- Closes either end of a winch drum, carries it on the shaft and keeps the line on. 40 a year, damp air.
- Datum: the barrel's end face and the shaft's key at 0°. Angles run anticlockwise as seen from the barrel, also for places on the outer face.
- Barrel: bore 122 mm, 145.6 mm across its end, four M5 threads on a 134 mm circle from 45°.
- Shaft: 19.98 mm, with a shoulder 20.1 mm inside the datum; key 6 × 6 × 20, at the driven end only, standing 2.5 mm proud.
- Line: 7 mm thick, outermost radius 80.2 mm. Its end passes outward at radius 78 mm between 160° and 212°.
- On the outer face: a clamp with M4 screws at (−38,36) and (−38,56), and a clip at (40,30).
- A 22 mm roller neck passes the rim, 100.25 mm from the shaft's axis.
- Torque: 12 N m.

Torque enters through the key: 12 N m at 10 mm is 1,200 N, and on 14 × 2.5 mm that is 34 MPa. That suits 6061-T6 and saves weight over steel. A 40 mm hub runs 20 mm into the barrel and stops 0.1 mm short of the shaft's shoulder.

I turn hub, spigot and bore in one chucking so that they run true. The 121.9 mm spigot centres the barrel. The rim is 175 mm across: it stands 7.3 mm above the line and passes the roller's neck by 1.75 mm. The web is 5 mm.

A curved slot, 7.94 mm wide, lets the line out just outside the barrel, so the line can be changed with the drum in place. The barrel's screws are countersunk, because one lies partly under the clamp. The keyway is broached. Both ends take the same part, though only one has a key.

The model, in CadQuery:

```python
"""Drum flange. The line's end passes through the slot to its clamp and plug on the outer face, so it is changed with the drum in place."""

import math
import cadquery as cq

CLEAR = {3: 3.4, 4: 4.5, 5: 5.5, 6: 6.6, 8: 9, 10: 11, 12: 12.3, 16: 16.3, 20: 20.3, 32: 32.3}  # clearance holes
EDGE = 0.8  # chamfer of turned ends and bores
DRUM_BORE = 122
LINE_SLOT_R, LINE_SLOT = 78, (160, 212)  # in the drum's flange
SLOT_W = 7.94
TAIL_Y = 46
CLAMP_X = -38
CLAMP_SCREW = 10
COUPLER_CLIP_X, COUPLER_CLIP_REACH = 40, 16
DRUM_FLANGE_D = 175
DRUM_WEB = 5
DRUM_SPIGOT = 2
DRUM_HUB = (40, 20)
DRUM_SCREW_R = 67
DRUM_SCREW_ANGLES = (45, 135, 225, 315)
SHAFT_D = 20
KEY = (6, 20)  # DIN 6885 A 6 x 6 x 20
KEY_WAY = 2.8


def polar(radius, angle):
    return radius * math.cos(math.radians(angle)), radius * math.sin(math.radians(angle))


def turned(*profile):
    """A body of revolution about Z through (radius, z) corners."""
    return cq.Workplane("XZ").polyline(profile).close().revolve(360, (0, 0), (0, 1))


def on_circle(radius, angles, centre=(0, 0)):
    return [(centre[0] + polar(radius, a)[0], centre[1] + polar(radius, a)[1]) for a in angles]


def tail_screws():
    """The two screws of the line's clamp, and that of the coupler's clip."""
    return [(CLAMP_X, TAIL_Y - CLAMP_SCREW), (CLAMP_X, TAIL_Y + CLAMP_SCREW), (COUPLER_CLIP_X, TAIL_Y - COUPLER_CLIP_REACH)]


def drum_flange_profile():
    r, spigot, hub = DRUM_FLANGE_D / 2, DRUM_BORE / 2 - 0.05, DRUM_HUB[0] / 2
    return [(r - 1, -DRUM_WEB), (r, 1 - DRUM_WEB), (r, -1), (r - 1, 0), (spigot, 0), (spigot, DRUM_SPIGOT - 0.5), (spigot - 0.5, DRUM_SPIGOT),
            (hub, DRUM_SPIGOT), (hub, DRUM_HUB[1] - 1), (hub - 1, DRUM_HUB[1])]


def arc_slot(radius, start, end, width):
    """The outline of a round-ended slot along an arc about the origin."""
    w = width / 2
    start_tip, = on_circle(w, [start - 90], polar(radius, start))
    end_tip, = on_circle(w, [end + 90], polar(radius, end))
    middle = (start + end) / 2
    return (
        cq.Workplane("XY")
        .moveTo(*polar(radius + w, start))
        .threePointArc(polar(radius + w, middle), polar(radius + w, end))
        .threePointArc(end_tip, polar(radius - w, end))
        .threePointArc(polar(radius - w, middle), polar(radius - w, start))
        .threePointArc(start_tip, polar(radius + w, start))
        .close()
    )


SUNK_HEAD = {4: (8.96, 2.5), 5: (11.2, 3)}  # ISO 10642: diameter, key

r = SHAFT_D / 2
flange = turned(*drum_flange_profile(), (r + EDGE, DRUM_HUB[1]), (r, DRUM_HUB[1] - EDGE), (r, 0.5 - DRUM_WEB), (r + 0.5, -DRUM_WEB))
flange = flange.cut(cq.Workplane("XY").box(r + KEY_WAY, KEY[0], 3 * DRUM_HUB[1]).translate(((r + KEY_WAY) / 2, 0, 0)))
flange = (
    flange.faces("<Z").workplane(origin=(0, 0, -DRUM_WEB))
    .pushPoints(on_circle(DRUM_SCREW_R, DRUM_SCREW_ANGLES))
    .cskHole(CLEAR[5], SUNK_HEAD[5][0], 90)
)
flange = flange.cut(cq.Workplane("XY").pushPoints(tail_screws()).circle(2).extrude(DRUM_HUB[1], both=True))  # tapped M4
flange = flange.cut(arc_slot(LINE_SLOT_R, *LINE_SLOT, SLOT_W).extrude(-DRUM_WEB))

result = flange
```
